A laser scanner watches the floor round a vehicle from a cut-off body corner. Design what holds it.

- Datum: the corner face's vertical centre line, and the floor. The face is 85 mm wide; the vehicle's two skins run back from its edges at 45°.
- The face has M6 threads at heights 450 and 520, and a 14 mm cable hole at 300. A rubber grommet will line that hole and the holder's.
- The scanner (0.9 kg, 96 mm across but flat at the back, 42 mm behind its axis, and 116 mm high) stands upright, its base 238 mm up and its axis 48 mm out. Two M5 threads in its base lie 28 mm either side of the axis. Its beam leaves 72 to 88 mm above the base and must see along both skins.
- A 112 mm wide hood will be welded on, its underside at 400.
- Bumpers yield, so at u mm from the centre line nothing may stand out further than 116 − u.
- Someone may lean on it: 200 N.
- Two per vehicle, 24 a year; indoors.

The beam decides the shape. Seen from the scanner's axis, the skins hide everything within 45° of straight back. The holder's upright may hide no more. Its front face lies 45 mm behind the axis, so at a half width of 40 mm it covers atan(40/45) = 41.6°. At the shelf's full half width of 56 mm it would cover 51° and blind the scanner along both skins. Hence the waist, 80 mm wide, from below the beam up to the hood.

Shelf and upright are one piece of 3.04 mm mild steel S235, laser-cut and bent once at 90°. The shelf reaches 96 mm out in the middle, and its front corners are cut back to 59 mm at the sides, which keeps it inside the bumpers' stroke.

The scanner sets the fold's inside radius, 3 mm. It ends 6 mm from the corner face, just where the scanner's flat back stands, and so the base lies flat. A 4 mm radius would end at 7 mm, and the base's rear edge would ride up by 0.14 mm.

Leaning on the front edge bends the fold by 19 N m. About 14 of that reach the waist at the cable hole, where 66 mm of width bears some 140 MPa. Above the hood a 44 mm strap carries the two M6 holes. A 14 mm hole passes the cable.

The model, in FreeCAD:

```python
"""Scanner bracket. A shelf for the scanner, and a strap on the body's cut corner. Its waist lets the beam look along both skins.
x runs across the corner face from its centre line, y up from the floor, and z out from the face."""

import math
import FreeCAD as App
import Part
from FreeCAD import Vector

GA11 = 3.04
CLEAR = {3: 3.4, 4: 4.5, 5: 5.5, 6: 6.6, 8: 9, 10: 11, 12: 13.5, 16: 17.5, 20: 22}
CORNER = 60
SCANNER_LEAD = (0, 300)
BUMPER_DEEP = 85
SCANNER_Z = 235
SCANNER_HOOD = 400
SCANNER_W = 112
SCANNER_OUT = 48
BUMPER_STROKE = 33  # scanner, shelf and hood stay so far behind the bumpers' faces


def slab(points, direction):
    """Extrudes the outline through some corners."""
    return Part.Face(Part.makePolygon([*points, points[0]])).extrude(direction)


SCANNER_BEND, SCANNER_SCREWS = 3, [(0, 450), (0, 520)]  # a rounder fold would lift the rear edge of the scanner's base
STRAP_W, SCANNER_POINTS = 44, [(-28, SCANNER_OUT), (28, SCANNER_OUT)]


def scanner_reach(u):
    """How far from the cut corner a piece may stand, at u from its middle."""
    return math.floor((BUMPER_DEEP - BUMPER_STROKE + CORNER / 2) * math.sqrt(2)) - u


half, low, strap, waist, nose = SCANNER_W / 2, SCANNER_Z + GA11 + SCANNER_BEND, STRAP_W / 2, 40, 19
fold = GA11 + SCANNER_BEND
top = 545

back = [(half, low), (half, low + 20), (waist, low + 50), (waist, SCANNER_HOOD + 12), (strap, SCANNER_HOOD + 12), (strap, top)]
back = slab([Vector(u, v, 0) for u, v in back + [(-u, v) for u, v in back[::-1]]], Vector(0, 0, GA11))
back = back.makeFillet(6, [e for e in back.Edges if e.BoundBox.ZLength > GA11 / 2 and e.CenterOfMass.y > top - 1])

bend = slab([Vector(-half, low, 0), Vector(half, low, 0), Vector(half, low, GA11), Vector(-half, low, GA11)], Vector(0, 0, 0)) if False else \
    Part.Face(Part.makePolygon([Vector(-half, low, 0), Vector(half, low, 0), Vector(half, low, GA11),
                                Vector(-half, low, GA11), Vector(-half, low, 0)])).revolve(Vector(0, low, fold), Vector(-1, 0, 0), 90)

shelf = [(-half, fold), (half, fold)] + [(u, scanner_reach(abs(u))) for u in (half, nose, -nose, -half)]  # corners cut back to the bumpers' stroke
shelf = slab([Vector(u, SCANNER_Z, v) for u, v in shelf], Vector(0, GA11, 0))
shelf = shelf.makeFillet(8, [e for e in shelf.Edges if e.BoundBox.YLength > GA11 / 2 and e.CenterOfMass.z > fold + 1])

holes = [Part.makeCylinder(CLEAR[6] / 2, GA11 + 2, Vector(x, y, -1)) for x, y in SCANNER_SCREWS]
holes.append(Part.makeCylinder(14 / 2, GA11 + 2, Vector(*SCANNER_LEAD, -1)))
holes += [Part.makeCylinder(CLEAR[5] / 2, GA11 + 2, Vector(x, SCANNER_Z - 1, z), Vector(0, 1, 0)) for x, z in SCANNER_POINTS]

result = back.multiFuse([bend, shelf]).cut(holes).removeSplitter()
Part.show(result)
```
